The axle of a skateboard truck runs right through a cast aluminium body and carries a wheel on each end. Distances are from its middle, the same both ways.

The body grips it out to 80 mm, less a 0.5 mm recess, and must never let it turn or slide. Then come a 1 mm washer, a 608 bearing (8 mm bore) from 81 to 88 mm, a spacer, a second bearing from 98 to 105 mm, another washer, and a thin 5/16-24 UNF locknut from 106 to 112.4 mm. Narrower hubs should also tighten up. Overall length is fixed at 228.6 mm by the deck's width.

In the worst landing one wheel takes 2,000 N, centred at 93 mm. A sideways slide adds 500 N along the axle. It runs in rain; 40,000 a year.

A landing on one wheel bends the rod where it leaves the body: 2,000 x 13.5 = 27,000 Nmm. On a 7.94 mm journal, with a modulus of 49.1 mm³, that is 550 MPa. Hardened and tempered 42CrMo4 yields at about 900 MPa, so the bearing's bore leaves enough steel.

The journals are ground to 7.94 mm, an easy slide into 8 mm bearings. The middle 156 mm is 8.0 mm across and takes a rolled knurl, 100 mm long, for the casting to grip; the 8.0 mm size stops 2 mm inside each end of the body, clear of the washers.

Each thread is 11 mm long and starts at 103.3 mm, which leaves 2.7 mm for narrower hubs. The cost is that the outer bearing has only 3.3 mm of full journal; the rest of it sits over the run-out and thread. The ends are cold-extruded to 7.25 mm before the threads are rolled, and the rod is blackened.

The part in FreeCAD (millimetres):

```python
"""Axle."""

import FreeCAD as App
import Part
from FreeCAD import Vector

INCH = 25.4
UNF_PITCH = INCH / 24
AXLE_L, AXLE_D, AXLE_THREAD_L = 9 * INCH, 5 / 16 * INCH, 11
TIP_CHAMFER, RUN_OUT, NECK_CONE = 0.7, 1.2, 0.8
BURIED_D = 8
BURIED_L = 156


def thread_blank(d):
    """The radius from which a UNF thread is rolled."""
    return (d - 0.65 * UNF_PITCH) / 2


def threaded_end(d, tip, length):
    """The outline of a shank's end, as (r, z): a cone down to the thread's blank, the run-out, the thread and its chamfer."""
    start, blank = tip - length, thread_blank(d)
    return [(d / 2, start - RUN_OUT - NECK_CONE), (blank, start - RUN_OUT), (blank, start), (d / 2, start + 0.2), (d / 2, tip - TIP_CHAMFER), (d / 2 - TIP_CHAMFER, tip), (0, tip)]


end = threaded_end(AXLE_D, AXLE_L / 2, AXLE_THREAD_L)
other_end = [(r, -z) for r, z in reversed(end)]

points = [Vector(r, 0, z) for r, z in other_end + end]
profile = Part.Face(Part.makePolygon(points + points[:1]))
shank = profile.revolve(Vector(0, 0, 0), Vector(0, 0, 1), 360)
buried = Part.makeCylinder(BURIED_D / 2, BURIED_L, Vector(0, 0, -BURIED_L / 2))
axle = shank.fuse(buried).removeSplitter()

result = axle
Part.show(result)
```
